Four anchors keep a wheeled robot station from creeping across the floor. This is the upright of an anchor. Heights are from the floor.

- It lies against the cabinet's flat side and is held by two M10 screws at 153 and 203 mm, one above the other. Their heads are 17.5 mm wide.
- It is welded onto a foot plate, 50 mm wide, 54 mm deep and 5 mm thick, whose floor bolt sits 31 mm out from the cabinet, near the middle of the width. A wrench must reach it.
- The cabinet is levelled after it is placed, so its height varies by ±10 mm.
- Load: 350 N at the floor, in any horizontal direction.
- It must not stand out beyond the foot plate.
- 800 a year.

The hard direction is straight out from the cabinet. The moment is greatest at the lower screw, 163 mm up when the cabinet stands 10 mm high: 350 N makes 57 Nm there. A plain strip of 50 × 5 mm, less its 11 mm slot, would see 351 MPa, well above the yield stress of S235.

So one edge is folded out as a gusset. It is 54 mm deep at the foot and tapers to 30 mm at the top, and brings the stress down to about 34 MPa. Because it is at the edge, the floor bolt and the screw heads stay open to a wrench. One laser-cut blank and one bend make the whole shape. The press brake sets the 30 mm at the top: over a vee of 32 to 40 mm, 5 mm sheet needs 22 to 28 mm of flange. A taper down to 11 mm would be strong enough, at about 83 MPa, but could not be bent.

Two upright slots, 36 × 11 mm, let the M10 screws move by ±12.5 mm, which covers the levelling. The upper corner away from the fold is cut off by 10 mm.

The model, in CadQuery:

```python
"""Anchor."""

import cadquery as cq

ANCHOR_W = 50
ANCHOR_H = 230
ANCHOR_OUT = 54
ANCHOR_TOP = 30  # the gusset's depth at the top: a press brake needs up to 28 in 5 mm sheet
ANCHOR_T = 5
ANCHOR_SLOTS = (153, 203)
CLEAR = {2.5: 2.9, 3: 3.4, 4: 4.5, 5: 5.5, 6: 6.6, 8: 9, 10: 11, 12: 13.5}


def make_anchor():
    """A slotted back with its gusset folded out along -y."""
    half, t = ANCHOR_W / 2, ANCHOR_T
    r = t  # the inner radius
    bend = t + r
    anchor = (
        cq.Workplane("XY", origin=(0, 0, t))
        .moveTo(-half, 0)
        .lineTo(half - bend, 0)
        .tangentArcPoint((half, -bend), relative=False)
        .lineTo(half, -ANCHOR_OUT)
        .lineTo(half - t, -ANCHOR_OUT)
        .lineTo(half - t, -bend)
        .tangentArcPoint((half - bend, -t), relative=False)
        .lineTo(-half, -t)
        .close()
        .extrude(ANCHOR_H - t)
    )
    slope = (
        cq.Workplane("YZ")
        .polyline([(-ANCHOR_OUT, t), (-ANCHOR_TOP, ANCHOR_H), (-ANCHOR_OUT, ANCHOR_H)])
        .close()
        .extrude(ANCHOR_W)
    )
    slots = (
        cq.Workplane("XZ")
        .pushPoints([(0, z) for z in ANCHOR_SLOTS])
        .slot2D(36, CLEAR[10], 90)
        .extrude(t)
    )
    return anchor.cut(slope).faces("<X").edges(">Z").chamfer(10).cut(slots)


result = make_anchor()
```
